This body screws into an explosion-proof enclosure and houses the inner seal and armour clamp of a cable gland; 20,000 are needed a year. Measured back from the wall's face, it meets an M20 x 1.5 hole countersunk 1.2 to 2 mm (eight full turns needed), a rubber diaphragm with a 15.2 mm rim bearing forward at 7.9 mm and a lip swelling to about 12.1 mm, a cone with an 18.5 mm flange landing at 15.8 mm and a 15.2 mm tail reaching in to 14.0 mm, an 18.4 mm ring behind that flange, and a sleeve with an M22 x 1 thread starting 5.8 mm inside a smooth 22.2 mm mouth, whose edge settles at 9.9 to 12.0 mm. It works outdoors, sees 30 bar from the enclosure and 7.9 kN between cone and sleeve, must seal that sleeve against water, and must stop the cone turning while the sleeve drags it at 8.9 mm radius.

Everything here is round except the spanner grip, so I turn the body from 25 mm hexagon bar in free-cutting brass and nickel plate it.

The entry thread is 15 mm long. Run-out and chamfer take 2.2 mm, which leaves 8.5 full turns, and the run-out hides in the countersink.

The 18.7 mm socket lets flange and ring slide in. Its floor slopes 30° off square: that raises the friction radius from 8.5 to 9.8 mm, above the sleeve's 8.9. The wall outside the socket is 1.0 mm under the thread root, 64 mm², so 7.9 kN gives 123 MPa.

Ahead of the floor, a 15.5 mm chamber takes the rim and ends in a sloped seat. The 13.5 mm throat beyond leaves room for the swollen lip.

For water I cut an O-ring groove, 19.8 mm across and 2 mm wide, ahead of the joining thread. A 1.5 mm cord is squeezed by 20% in the sleeve's mouth. The groove has 2.15 mm of wall and lies outside the clamp's pull.

The model, in build123d:

```python
"""Entry body."""

from math import radians, tan
from build123d import *

FLATS, CORNERS, SHOULDER_D, BARREL = 25, 27.3, 24.8, 24
HEX_SLOPE = tan(radians(30))
HEX_CHAMFER, FACE_CHAMFER = ((CORNERS - d) / 2 * HEX_SLOPE for d in (BARREL, SHOULDER_D))
BLEND = 0.4
JOINT_D, JOINT_CHAMFER = 22, 0.7  # the joining thread, M22 x 1, which takes the sleeve
SEAT_SLOPE = tan(radians(20))  # the inner seal's seat, and the socket's lead-in
ENTRY_D = 20
ENTRY_CHAMFER = 1
ENTRY_LENGTH = 15
ENTRY_BORE = 15
BODY_HEX, BODY_NECK, BODY_THREAD = 4, 8.6, 9.7
GROOVE_D, GROOVE_WIDTH = 19.8, 2
SOCKET_D, SOCKET_DEPTH = 18.7, 8.4  # the cone lands on its floor, so that the clamp's force passes neither rubber nor O-ring groove
FLOOR_SLOPE = tan(radians(30))  # grips the cone harder than the sleeve drags the ring, so the cable is not twisted
CHAMBER_D, CHAMBER_DEPTH, THROAT, ENTRY_BORE_DEPTH = 15.5, 8, 13.5, 12  # room for the inner seal's rim and for its stretched lip
GROOVE_Z = -BODY_HEX - BODY_NECK - GROOVE_WIDTH
BODY_END = GROOVE_Z - BODY_THREAD
FLOOR_Z = BODY_END + SOCKET_DEPTH
SEAT_Z = FLOOR_Z + CHAMBER_DEPTH
LEAD_IN = 0.6
HOLE_CHAMFER = 0.4
BODY_OUTSIDE = [
    (JOINT_D - 2 * JOINT_CHAMFER, BODY_END), (JOINT_D, BODY_END + JOINT_CHAMFER), (JOINT_D, -BODY_HEX),
    (SHOULDER_D, -BODY_HEX), (CORNERS, FACE_CHAMFER - BODY_HEX), (CORNERS, -FACE_CHAMFER), (SHOULDER_D, 0),
    (ENTRY_D, 0), (ENTRY_D, ENTRY_LENGTH - ENTRY_CHAMFER), (ENTRY_D - 2 * ENTRY_CHAMFER, ENTRY_LENGTH)]
BODY_CHAMBER = [
    (SOCKET_D + 2 * LEAD_IN * SEAT_SLOPE, BODY_END), (SOCKET_D, BODY_END + LEAD_IN), (SOCKET_D, FLOOR_Z),
    (CHAMBER_D, FLOOR_Z + (SOCKET_D - CHAMBER_D) / 2 * FLOOR_SLOPE), (CHAMBER_D, SEAT_Z), (THROAT, SEAT_Z + (CHAMBER_D - THROAT) / 2 * SEAT_SLOPE)]
BODY_OUTLET = [
    (THROAT, ENTRY_LENGTH - ENTRY_BORE_DEPTH - (ENTRY_BORE - THROAT) / 2), (ENTRY_BORE, ENTRY_LENGTH - ENTRY_BORE_DEPTH),
    (ENTRY_BORE, ENTRY_LENGTH - HOLE_CHAMFER), (ENTRY_BORE + 2 * HOLE_CHAMFER, ENTRY_LENGTH)]


def section(outline, back_to=0, blends=()):
    """The half section between an outline and the axis, or another diameter; blends: the corners that are rounded."""
    with BuildSketch(Plane.XZ) as sketch:
        with BuildLine():
            Polyline((back_to / 2, outline[0][1]), *[(d / 2, z) for d, z in outline], (back_to / 2, outline[-1][1]), close=True)
        make_face()
        for d, z in blends:
            fillet(sketch.vertices().sort_by_distance((d / 2, z))[0], BLEND)
    return sketch.sketch


def hexagon_bar(start, end):
    with BuildPart() as bar:
        with BuildSketch(Plane.XY.offset(start)):
            RegularPolygon(FLATS / 2, 6, major_radius=False)
        extrude(amount=end - start)
    return bar.part


with BuildPart() as body:
    add(hexagon_bar(BODY_END, ENTRY_LENGTH))
    revolve(section(BODY_OUTSIDE, blends=[(JOINT_D, -BODY_HEX), (ENTRY_D, 0)]), Axis.Z, mode=Mode.INTERSECT)
    revolve(section(BODY_CHAMBER + BODY_OUTLET), Axis.Z, mode=Mode.SUBTRACT)
    revolve(section([(GROOVE_D, GROOVE_Z), (GROOVE_D, GROOVE_Z + GROOVE_WIDTH)], BARREL), Axis.Z, mode=Mode.SUBTRACT)

result = body.part
```
